Between a robot arm's twist joint and its elbow, a hollow link holds the joint's drive and carries the next piece. 100 a year.

Distances run from the drive's seating face along its axis:

- Drive: 76 mm rim, with M3 screws that reach 6 mm past the face at 14 of 16 even places on a 68 circle. Behind it the body is 62 across to 24.2, then brake and circuit board are 47.6 across to 43.8.
- Wires are plugged into the board by hand from both sides, between 43 and 56. The sides are those toward which the stem below reaches −16 and 12; the sockets lie off the middle there, and need an opening from −6 to 22 across.
- Next piece: a 28 × 28 mm stem whose end lies at 65. It reaches from −16 to 12 across the axis one way and ±14 the other. M5 threads at −10 and 6, ±8.
- Load: 120 N m in bending or in twist.
- An outer cover leaves 84 mm diameter at the face, narrowing to 64 at 68. Two bosses for its screws, on the stem's ±14 sides, leave only 70.4 between them from 10.7 to 19.3.

The drive is round and the cover narrows toward the elbow, so the sleeve is a turned cup in two steps: 70 mm outside over the drive's body, then 56 mm over the board, both with walls of about 4 mm. A 76 mm flange, 10 mm thick, takes the rim screws.

Two windows of 28 × 15.3 mm let the plugs reach the board. They make the weakest section. What is left there has about 86,000 mm⁴ across the windows, so 120 N m gives some 38 MPa. Strength alone would allow a softer alloy. But the twist is carried by friction under fourteen M3 screws, which need a high preload in only 6 mm of thread, and 7075 holds that better.

The floor is 11 mm thick. A slot 3 mm deep takes the stem, so twist goes into a flank and not only into the four M5 screws. The slot is 28.1 mm wide: the stem lies against one flank, and 0.1 mm stays free at the other. So the screws' friction must give the other half of the couple; should they slip, the stem turns 0.2° before the second flank bears too.

CAD program (build123d, mm):

```python
"""Upper arm sleeve. Holds a twist joint's drive (the cartridge), and carries the next piece (the eye) by its stem in a slot.
z = 0 is the drive's output face. The seating face lies at z = -43, and the brief's distances run from there toward -z."""

import math
from types import SimpleNamespace as Sizes
from build123d import *

def sin(degrees):
    return math.sin(math.radians(degrees))


def cos(degrees):
    return math.cos(math.radians(degrees))


upper_arm = 290
forearm = 225
j1_x = -66
j3_x = 82
j5_x = 84
bearing_w = 5
seal_web = 0.8
housing_floor = 4.2
brake_l = 14
board_t = 1.6
spacer_l = 4
fit = 0.02
stem_play = 0.1


def joint_sizes(**given):
    j = Sizes(**given)
    j.seat = -j.gear_l - 7  # the face that bears on the link
    j.front = -j.gear_l - 1 - seal_web - bearing_w  # the rotor shaft's shoulder under its front bearing
    j.floor = j.seat - j.stator_l - 1
    j.rear = j.floor - housing_floor
    j.board = j.rear - brake_l - spacer_l
    j.back = j.board - board_t
    j.eye_y = j.face_y + j.seat - j.eye_t / 2  # the middle of the eye that holds a cross axis
    j.out_angles = [(k + 0.5) * 360 / j.out_n for k in range(j.out_n)]
    rim_angles = [(k + 0.5) * 360 / j.rim_n for k in range(j.rim_n)]
    j.short_angles = rim_angles[::j.rim_n // 2]  # two rim screws hold the cartridge together
    j.long_angles = [a for a in rim_angles if a not in j.short_angles]  # the others hold it in its link
    return j


large = joint_sizes(name="Large", brake="Brake", ratio=160, rated=64, peak=120, speed=126, gear_d=76, gear_l=36, race_z=-12.5, spline_d=51, spigot_d=58, seal_d=60, rim_pcd=68, rim_n=16, rim_m=3, long_l=40, short_l=35,
                    out_d=54, out_pcd=42, out_m=4, out_n=10, pilot=24, dowel_at=72, body_d=62, stator_d=56, stator_l=19, rotor_d=30, face_y=39, cheek_d=52, cap_d=60, cap_t=5, eye_t=12, floor_t=11, sleeve_l=68, tube=56)
small = joint_sizes(name="Small", brake="Small brake", ratio=100, rated=16, peak=37, speed=300, gear_d=60, gear_l=23, race_z=-9, spline_d=43, spigot_d=44.5, seal_d=46, rim_pcd=53, rim_n=8, rim_m=2.5, long_l=30, short_l=25,
                    out_d=43, out_pcd=32, out_m=3, out_n=8, pilot=20, dowel_at=90, body_d=48, stator_d=38, stator_l=16, rotor_d=26, face_y=35, cheek_d=42, cap_d=52, cap_t=6, eye_t=12, floor_t=10, sleeve_l=64, tube=55)
window = (-6, 22)
slot_depth = 3
flange_floor = 10
stem_m = 5
pitch = {2: 0.4, 2.5: 0.45, 3: 0.5, 4: 0.7, 5: 0.8, 6: 1, 8: 1.25}
clear = {2: 2.4, 2.5: 2.9, 3: 3.4, 4: 4.5, 5: 5.5, 6: 6.6, 8: 9}
CUT = Mode.SUBTRACT


def circle(pcd, angles):
    return [(pcd / 2 * cos(a), pcd / 2 * sin(a)) for a in angles]


def grid(xs, ys):
    return [(x, y) for x in xs for y in ys]


def both(v):
    return (-v, v)


def top(z):
    """A face that looks up; its points are (x, y)."""
    return Plane.XY.offset(z)


def facing(way, at):
    """A face that looks along an axis. Points on it are given in the piece's other two coordinates, in the order x, y, z."""
    axis, sign = "XYZ".index(way[1]), 1 if way[0] == "+" else -1
    return Sizes(axis=axis, normal=Vector(*(sign * (k == axis) for k in range(3))), at=at)


def spots(face, points, height=0):
    """A place at each point of a face, with z pointing out of it."""
    if isinstance(face, Plane):
        return [face.location * Pos(u, v, height) for u, v in points]
    origins = [Vector(*p[:face.axis], face.at, *p[face.axis:]) for p in points]
    return [Plane(o + face.normal * height, z_dir=face.normal).location for o in origins]


def rounds(face, points, d, low, high, mode=Mode.ADD):
    with Locations(*spots(face, points, (low + high) / 2)):
        Cylinder(d / 2, abs(high - low), mode=mode)


def holes(face, points, d, depth):
    rounds(face, points, d, -depth, 0, CUT)


def tapped(face, points, m, depth):
    """Blind threads, drilled three pitches deeper."""
    holes(face, points, m, depth)
    holes(face, points, round(m - pitch[m], 1), depth + 3 * pitch[m])


def block(x0, x1, y0, y1, z0, z1, mode=Mode.ADD):
    with Locations(((x0 + x1) / 2, (y0 + y1) / 2, (z0 + z1) / 2)):
        Box(abs(x1 - x0), abs(y1 - y0), abs(z1 - z0), mode=mode)


def outline(points, radius=0):
    """A polygon with round corners, as a sketch; a third number is that corner's own radius."""
    area = sum(a[0] * b[1] - b[0] * a[1] for a, b in zip(points, [*points[1:], points[0]]))
    points = list(points) if area > 0 else [points[0], *points[:0:-1]]
    corners = []
    for k, p in enumerate(points):
        here, r = Vector(*p[:2]), p[2] if len(p) > 2 else radius
        a, b = ((Vector(*q[:2]) - here).normalized() for q in (points[k - 1], points[(k + 1) % len(points)]))
        half = math.acos(max(a.dot(b), -1)) / 2
        corners.append([here + a * (r / math.tan(half)), here + (a + b).normalized() * (r / math.sin(half) - r), here + b * (r / math.tan(half))] if r else [here])
    edges = []
    for corner, following in zip(corners, [*corners[1:], corners[0]]):
        if len(corner) > 1:
            edges.append(Edge.make_three_point_arc(*corner))
        if (following[0] - corner[-1]).length > 1e-6:
            edges.append(Edge.make_line(corner[-1], following[0]))
    return Face(Wire(edges))


def rectangle(x0, x1, y0, y1, radius=0):
    return outline([(x0, y0), (x1, y0), (x1, y1), (x0, y1)], radius)


def prism(sketch, axis, low, high, mode=Mode.ADD):
    """A sketch in the other two coordinates, extruded along an axis."""
    plane = {"X": Plane.YZ.offset(low), "Y": Plane.XZ.offset(-high), "Z": Plane.XY.offset(low)}[axis]
    return extrude(plane * sketch, amount=high - low, dir=plane.z_dir, mode=mode)


def turned(profile, mode=Mode.ADD):
    """Revolves corners (diameter, z) about z; a third number is that corner's chamfer."""
    points = []
    for k, p in enumerate(profile):
        here = Vector(p[0] / 2, p[1])
        beside = [Vector(q[0] / 2, q[1]) for q in (profile[k - 1], profile[(k + 1) % len(profile)])]
        points += [here + (q - here).normalized() * p[2] for q in beside] if len(p) > 2 else [here]
    revolve(Plane.XZ * outline([(p.X, p.Y) for p in points]), Axis.Z, mode=mode)


def rim(j, angles=None):
    return circle(j.rim_pcd, angles or j.long_angles + j.short_angles)


eyes = {"Shoulder": Sizes(j=large, length=-j1_x - flange_floor, width=48, faces=(-16, -4), screws=grid([-10], both(18)), m=6, cover_x=-36.5),
        "Elbow": Sizes(j=large, length=upper_arm - j3_x + large.seat - large.sleeve_l + slot_depth, width=28, faces=(-16, 12), screws=grid((-10, 6), both(8)), m=stem_m, cover_x=-72),
        "Wrist": Sizes(j=small, length=forearm - j5_x + small.seat - small.sleeve_l + slot_depth, width=30, faces=(-7, 5), screws=grid([-1], both(9)), m=stem_m, cover_x=-41.5)}


def stem_flanks(e):
    """The stem is laid against the flank on its cartridge's side; the other flank stands clear."""
    return e.faces[0] - stem_play, e.faces[1]


def stem_slot(e, low, high):
    """Takes an eye's stem, in the frame of the cartridge before it."""
    block(*stem_flanks(e), -40, 40, low, high, CUT)


def sleeve_body(j, end, floor, tip):
    """A cup round a cartridge, with a window on each side: the looms are plugged in there."""
    waist = j.body_d + 8 if j is large else j.tube
    step = [(waist, j.rear - 4), (j.tube, j.rear - 11)] * (j is large)
    bore = [(small.body_d + fit, j.rear - 8), (j.body_d + fit, j.rear - 1)] * bool(step)
    turned([(j.body_d + fit, j.seat, 0.5), (j.gear_d, j.seat, 0.4), (j.gear_d, j.seat - 10, 0.4), (waist, j.seat - 10), *step, (j.tube, end + 5), (j.tube - 10, end), *tip, (0, end + floor), (small.body_d + fit, end + floor), *bore])
    prism(rectangle(*window, end + floor + 0.5, j.board + 1, 3.5), "X", -40, 40, CUT)
    tapped(top(j.seat), rim(j, j.long_angles), j.rim_m, 2 * j.rim_m + 1)


name = "Elbow"

e, j = eyes[name], eyes[name].j
end = j.seat - j.sleeve_l
with BuildPart() as p:
    sleeve_body(j, end, j.floor_t, [(0, end)])
    stem_slot(e, end, end + slot_depth)
    holes(facing("-Z", end), e.screws, clear[e.m], j.floor_t)

result = p.part
```
